- Job: the barrel of a 750 W servo motor. It holds the wound steel core, leads its heat out and joins two end castings.
- Datum: rear joint face, z = 0, on the motor's axis. The front joint face is at z = 70 mm.
- Core: 73.09 mm outside, from z = 6.5 to 60.5. A groove 3.06 wide and 1.5 deep runs along it at 270°.
- Castings' spigots: rear 73 mm, 5.5 long; front 72 mm, 6 long. On each, an O-ring stands 0.3 mm proud.
- Four M4 screws pass from casting to casting, on an 80 mm circle at 66°, 114°, 246° and 294°.
- The castings' outline, to be matched: 79 mm round, with flat pads 40 wide at 90° and 270°, 80 over both.
- A rating label, 21 × 56 mm, goes on the pad at 270°.
- Load: 7.1 N m from the core, at up to 95 °C.
- 30,000 a year.

The section is the same from end to end, so I extrude it in 6063-T6 with the four 4.4 mm screw holes in the profile. It is sawn, bored and faced to 70 mm. Boring in one chucking keeps both spigot seats in line.

The rear bore is 73 K7 and ends in a shoulder at z = 60.5 that stops the core. The front bore is 72. The round wall is 3 mm thick over the core.

The warm frame is shrunk over the core, 0.09 mm tight. At 95 °C aluminium outgrows steel by about 0.06 mm, so the grip still centres the core but shouldn't carry torque. A 2.98 mm hole at z = 33.5 takes a pressed 3 mm pin, which enters the core's groove and bears 7.1 / 0.0365 = 195 N. The label hides it, in a channel 23 wide and 0.8 deep.

Both mouths open by 0.4 mm in radius over 0.7 mm, to lead the O-rings in. The thinnest metal, 0.9 mm, lies between the rear lead-in and the screw holes.

CAD program (build123d, mm):

```python
"""Stator frame. The core goes in from the back, along the pin that keys it, up to a shoulder."""

import math
from build123d import *

COVER_L = 30
BRACKET_L = 24
FRAME_L = 70
BRACKET_Z = COVER_L
FRAME_Z = BRACKET_Z + BRACKET_L
BODY_D = 79
PAD_W, PAD_R, PAD_BLEND = 40, 3.5, 2  # two flat pads carry the tie screws
CHANNEL_W, CHANNEL_DEPTH = 23, 0.8  # for the rating label
TIE_PCD = 80
TIE_ANGLE = 24
TIE_HOLE = 4.4
FRONT_SPIGOT_D = 72
REAR_SPIGOT_D = 73
CORE_SPIGOT_L, CORE_GAP = 5.5, 1  # the spigot that faces the core stays clear of the longest stack
RING_LEAD = 0.4
RING_LEAD_L = 0.7
FLANGE = 80
LAMINATIONS = 108
LAMINATION_T = 0.5
STACK_L = LAMINATIONS * LAMINATION_T  # gauged to within one sheet
STACK_Z = FRAME_Z + CORE_SPIGOT_L + CORE_GAP
STATOR_PIN_D = 3
STATOR_PIN_L = 4
STATOR_PIN_PRESS = 0.02


def polar(r, degrees):
    return r * math.cos(math.radians(degrees)), r * math.sin(math.radians(degrees))


TIE_ANGLES = [side + way * TIE_ANGLE for side in (90, 270) for way in (-1, 1)]
TIE_PLACES = [polar(TIE_PCD / 2, a) for a in TIE_ANGLES]


def section(*corners):
    """A half section in the XZ plane through (r, z) or (r, z, fillet radius)."""
    with BuildSketch() as flat:
        Polygon(*[c[:2] for c in corners], align=None)
        for r, z, radius in (c for c in corners if len(c) == 3):
            fillet(flat.vertices().sort_by_distance((r, z, 0))[0], radius)
    return Plane.XZ * flat.sketch


def body_outline(channel=True):
    """The round body with its two pads."""
    with BuildSketch() as outline:
        Circle(BODY_D / 2)
        RectangleRounded(PAD_W, FLANGE, PAD_R)
        fillet([v for v in outline.vertices() if abs(math.hypot(v.X, v.Y) - BODY_D / 2) < 1e-4], PAD_BLEND)
        if channel:
            x, y = CHANNEL_W / 2, CHANNEL_DEPTH - FLANGE / 2
            Polygon((-x, y), (-x - 2, y - 2), (x + 2, y - 2), (x, y), align=None, mode=Mode.SUBTRACT)
    return outline.sketch


rear, front, shoulder = REAR_SPIGOT_D / 2, FRONT_SPIGOT_D / 2, STACK_Z + STACK_L - FRAME_Z
with BuildPart() as frame:
    extrude(body_outline(), amount=FRAME_L)
    revolve(section((0, 0), (rear + RING_LEAD, 0), (rear, RING_LEAD_L), (rear, shoulder), (front, shoulder), (front, FRAME_L - RING_LEAD_L), (front + RING_LEAD, FRAME_L), (0, FRAME_L)),
            Axis.Z, mode=Mode.SUBTRACT)
    with Locations(*TIE_PLACES):
        Hole(TIE_HOLE / 2)
    with Locations(Plane.XZ.offset(FLANGE / 2 - CHANNEL_DEPTH)), Locations((0, shoulder - STACK_L / 2)):  # under the label
        Hole((STATOR_PIN_D - STATOR_PIN_PRESS) / 2, STATOR_PIN_L)

result = frame.part
```
